- A rudder shaft passes upright through a boat's hull. This piece keeps the sea out of the hull around it and carries the shaft's lowest bush.
- Datum: the deck's top face, on the shaft's axis, which lies on the centreline.
- The deck is 4 mm aluminium. The inside of the keel is 250 mm down; the bottom plates are 4 mm thick and rise 20° to each side.
- Shaft: 19.95 mm in diameter.
- Bush: 25.1 mm outside and 8 mm long, with a flange 33.9 mm across and 3 mm thick, facing down.
- The rudder's hub starts 275 mm down and needs 2 mm of clearance to the flange.
- A collar on the shaft starts 62 mm above the deck.
- Side load on the bush: 310 N.
- Sea water stands inside.
- One a year.

The sea may rise inside this tube as long as it can't get out into the hull, so it runs unbroken from below the keel to above the deck and is welded at both. I turn it from 6061-T6 bar, which welds to the hull's plates.

The lower end follows from the hub: 275 - 2 - 3 = 270 mm down. That is about 16 mm below the outside of the keel, which gives room for a weld round the tube on the sloping bottom. The top stands 8 mm above the deck for the upper weld, far below the collar.

The outside is 38 mm, so that the end face carries the whole 33.9 mm flange. The 310 N then stresses the short overhang by less than 2 MPa. Most of the bore is 24 mm, 2 mm clear of the shaft all round. Only the lowest 10 mm is opened to 25 mm as the bush's seat. I leave that step until the tube is welded in, because the welds pull it askew, and then ream the seat from below, in line with the shaft's bushes above the deck.

The part in CadQuery (millimetres):

```python
"""Rudder tube."""

import cadquery as cq

BUSH_COLLAR = 3
GUDGEON_SEAT = 25
SLEEVE_LENGTH = 150
FORE_SLEEVE_Z = -425
RUDDER_TUBE_D, RUDDER_TUBE_Z = 38, (FORE_SLEEVE_Z + SLEEVE_LENGTH + 2 + BUSH_COLLAR, 8)

bottom = cq.Workplane("XY", origin=(0, 0, RUDDER_TUBE_Z[0]))
seat = bottom.circle(GUDGEON_SEAT / 2).extrude(10)

result = (
    bottom.circle(RUDDER_TUBE_D / 2)
    .circle(24 / 2)
    .extrude(RUDDER_TUBE_Z[1] - RUDDER_TUBE_Z[0])
    .cut(seat)
    .faces("<Z")
    .edges(cq.selectors.RadiusNthSelector(0))
    .chamfer(0.5)
)
```
